A rotating hub gets vacuum through its hollow spindle by a fixed stem. Design the piece that closes the hub's rear, holds the stem and feeds it from two hoses. 150 a year.

Distances are rearward from the housing's end face, which is 90 mm across with three M5 threads on a 79 mm circle, one of them straight below the axis.

- The spindle's end and its nut, 62 mm over the washer, turn inside and stand out 15 mm.
- The stem's 16 mm tail runs from 16 to 69 mm. It has O-rings at 23, 40 and 57 mm, and air grooves at 31 and 49 mm. A flat at 64.5 mm serves to stop it turning.
- Two M10 x 1 hose fittings, 16 mm tall, stand at 31 and 49 mm, below a plate 45 mm above the axis, which has a 12 mm hole over each for its hose.
- A crosswise pin's surface is at 75 mm.

Vacuum to -80 kPa; rain and dust.

The part is a stepped round, so I turn it from 6061-T6, which is light, seals well when anodised and needs no strength here.

The flange is 89 mm across and 21 mm thick, with three 5.5 mm holes. In its front face a pocket of 66 mm diameter and 17 mm depth clears the turning nut by 2 mm all round and the spindle by 2 mm endways. Rain could creep through a dry joint into the hub, so the flange is screwed on over a thin film of silicone sealant, spread right round its face and the three holes. The usual anaerobic flange sealant sets poorly on an anodised face.

A 50 mm boss carries on to 70 mm, 5 mm short of the crosswise pin. Its 16 mm bore seals on the three O-rings, so it is finished with a boring head, and a tapered mouth leads them in without cutting.

One side of the boss is milled flat, 21 mm from the axis. The fittings then end at 37 mm, under the plate at 45 mm. Each M10 x 1 port continues as a 4 mm hole to its groove, between two O-rings, so the circuits stay apart. On the way in, the rearmost O-ring slides over both of these holes and the middle one over the first. Sharp edges there could nick the rings and let a circuit leak, so both holes are rounded by 0.5 mm where they enter the bore, and left free of burrs. An M5 cross hole at 64.5 mm takes a set screw against the stem's flat.

The model, in CadQuery:

```python
"""Swivel anchor: it covers the spindle's nut, takes the swivel's stem, and has an M10 x 1 port for each circuit on its flat. The housing's end face is z = 0, rearward is -z, and up is -y."""

import cadquery as cq

CLEAR = {3: 3.4, 4: 4.5, 5: 5.5, 6: 6.6, 8: 9, 10: 11, 12: 13.5, 16: 17.5}
LEAD_IN = 1
ROD_Y = 150
BLOCK_T = 60
SHIFT_BLOCK = (90, 66, 180)
CARRIAGE_Y = ROD_Y + BLOCK_T / 2
CARRIAGE_T = 15
SHIFT_ROD_Y = CARRIAGE_Y + CARRIAGE_T + 3 + SHIFT_BLOCK[1] / 2
SHIFT_Y = SHIFT_ROD_Y + SHIFT_BLOCK[1] / 2
FORK_Y = SHIFT_Y + CARRIAGE_T
SWING_Y = FORK_Y + 46
TUBES_AT = (41, 59)
HOUSING_D = 90
HOUSING_Y = SWING_Y + 90
ANCHOR_T, ANCHOR_ROOM, ANCHOR_PCD, ANCHOR_BOSS, ANCHOR_FLAT, PORT_DEPTHS, PORT_BORE = 21, (66, 17), 79, (50, 70), 21, (7.5, 9.5), 4
PORT_EDGE_R = 0.5  # the O-rings slide over the ports' inner edges
STEM_TAIL = 16
STEM_SCREW_Z = -64.5
PORTS_Z = [SWING_Y + y - HOUSING_Y for y in TUBES_AT]

r, (room, depth), (boss, length), bore = HOUSING_D / 2 - 0.5, ANCHOR_ROOM, ANCHOR_BOSS, STEM_TAIL / 2
flat, ports = cq.Workplane("XZ").workplane(offset=ANCHOR_FLAT), [(0, z) for z in PORTS_Z]

part = (
    cq.Workplane("XZ")
    .polyline([
        (bore, -length), (boss / 2 - 1, -length), (boss / 2, 1 - length), (boss / 2, -ANCHOR_T), (r, -ANCHOR_T), (r, 0), (room / 2, 0), (room / 2, -depth),
        (bore + LEAD_IN, -depth), (bore, -depth - 2 * LEAD_IN),
    ])
    .close()
    .revolve(360, (0, 0, 0), (0, 1, 0))
)
part = part.cut(
    cq.Workplane("XY", origin=(0, -ANCHOR_FLAT - boss / 2, -length))
    .box(boss, boss, length - ANCHOR_T, centered=(True, True, False))
)
for d, deep in zip((10, 9, PORT_BORE), (*PORT_DEPTHS, ANCHOR_FLAT)):
    part = part.cut(flat.pushPoints(ports).circle(d / 2).extrude(-deep))
part = part.edges().filter(lambda e: abs(e.Center().y + bore) < 0.5).fillet(PORT_EDGE_R)  # where the ports enter the bore
part = part.cut(
    cq.Workplane("YZ").workplane(offset=boss / 2)
    .center(0, STEM_SCREW_Z).circle(5 / 2).extrude(-boss / 2)
)
# the anchor's screws draw the flange down on a thin film of silicone sealant
part = part.cut(
    cq.Workplane("XY")
    .polarArray(ANCHOR_PCD / 2, 90, 360, 3)
    .circle(CLEAR[5] / 2)
    .extrude(-length)
)

result = part
```
